- Keeps the safety latch of a lifting hook shut.
- Latch: 9 g, 56 mm long from its pivot; it swings open by 26 degrees.
- Pivot: a 4 mm round shoulder with 7.2 mm of free length beside the latch.
- Anchor holes, 1.5 mm each: one in the hook, 9.5 mm from the pivot; one in the latch, 15.3 mm from it. They stand 129 degrees apart with the latch shut and 103 degrees with it open.
- The latch must stay shut in any position of the hook, yet a thumb at its tip should need less than 2 N.
- Factory air, handled daily, no upkeep. One per hook, 150 a year.

The free length on the pivot suits a torsion spring, which needs no mounting of its own. It is coiled from 1 mm stainless spring wire at 6 mm mean diameter, so its 5 mm bore turns freely on the 4 mm shoulder. At 5.2 turns and 1.1 mm pitch it takes 6.7 mm of the 7.2 mm.

Legs of 9 and 15 mm run to the two holes, where the ends turn in and hook themselves.

With its legs the spring counts as 5.64 turns: 193,000 × 1⁴ / (64 × 6 × 5.64) = 89 N mm a radian. Wound up by 25 degrees when fitted, it gives 39 N mm shut, 16 times the latch's own weight moment. Open, it gives 80 N mm, or 1.4 N at the tip. Opening winds the coil tighter, the direction a torsion spring should work in; its bore is then still 4.9 mm.

The model, in CadQuery:

```python
"""Latch spring. Torsion spring on the pivot, as it sits with the latch shut; opening winds it tighter. One end is hooked in the hook, the other in the latch."""

import math
import cadquery as cq

hook_t = 6
latch_angle = 18
latch_t = 1
latch_play = 0.3
wire_d = 1
wire_bend_r = 2
wire_reach = 2
coil_r = 3
coil_pitch = 1.1
coil_turns = 5
fixed_leg = 9
latch_leg = 15
leg_slant = 6
Z = cq.Vector(0, 0, 1)


def polar(r, angle):
    return cq.Vector(r * math.cos(math.radians(angle)), r * math.sin(math.radians(angle)), 0)


def leg(root, end):
    """Straight leg from the coil, bent up to the wire's end."""
    corner = end + Z * root.z
    along = (corner - root).normalized()
    bend_start, bend_end = corner - along * wire_bend_r, corner + Z * wire_bend_r
    return [
        cq.Edge.makeLine(root, bend_start),
        cq.Edge.makeTangentArc(bend_start, along, bend_end),
        cq.Edge.makeLine(bend_end, end + Z * wire_reach),
    ]


latch_w = hook_t + 2 * (latch_play + latch_t)
pivot_nut_z = latch_w / 2 + 0.2
coil_angle = 360 * coil_turns + 90 - latch_angle + leg_slant
coil_z, coil_length = -pivot_nut_z - wire_d / 2, coil_pitch * coil_angle / 360
fixed_end = cq.Vector(-coil_r, -fixed_leg, 0)
latch_end = polar(coil_r, 90 + latch_angle - leg_slant) + polar(latch_leg, latch_angle - leg_slant)

coil = cq.Wire.makeHelix(
    coil_pitch, coil_length, coil_r, center=cq.Vector(0, 0, coil_z), dir=cq.Vector(0, 0, -1)
).Edges()[0]
path = cq.Wire.assembleEdges(
    [coil, *leg(coil.startPoint(), fixed_end), *leg(coil.endPoint(), latch_end)]
)

result = (
    cq.Workplane("XY", origin=(fixed_end + Z * wire_reach).toTuple())
    .circle(wire_d / 2)
    .sweep(path, transition="transformed")
)
```
